Between a 17 mm square converter chip and a flat metal pedestal of nearly the same size there is a 1.6 mm gap, across which up to 1.8 W must flow into the case of an optical transceiver. Heights in the stack vary by a tenth or two, the chip's solder joints must not be overloaded, and nothing should squeeze out past the chip's edge. The job is done by hand without wet adhesive, 10,000 times a year.

A gap that varies calls for something soft, and grease would not fill 1.6 mm. Filled silicone sheet does, and its tacky face holds it on the pedestal during assembly.

Stock 2 mm thick is squeezed by 20% in the nominal gap, so it still touches both faces if the gap grows by a tenth or two. The pad is 13 mm square, 2 mm inside the chip all round. Its 338 mm³ spreads to 338/1.6 = 211 mm² in the nominal gap, a square of 14.5 mm. In a gap 0.2 mm smaller it spreads to 338/1.4 = 241 mm², a square of 15.5 mm, which leaves 0.7 mm all round for placing by hand. A pad 15 mm square would stay under the chip in the nominal gap only: in the smaller one its 450 mm³ would spread to 450/1.4 = 321 mm², a square of 17.9 mm, which stands out almost 0.5 mm past each edge.

With an assumed conductivity of 3 W/m·K, 1.8 W drops 1.8 x 0.0016/(3 x 0.000169) = 5.7 K. The plain square is cut with a steel-rule die.

The part in CadQuery (millimetres):

```python
"""Thermal pad. Squeezed between the lane converter and the housing's pedestal"""

import cadquery as cq

PAD_W = 13  # leaves room to spread under the 17 mm chip
PAD_T = 2
length = PAD_W
width = PAD_W
height = PAD_T

slab = cq.Workplane("XY").box(length, width, height, centered=(True, True, False))

result = slab
```
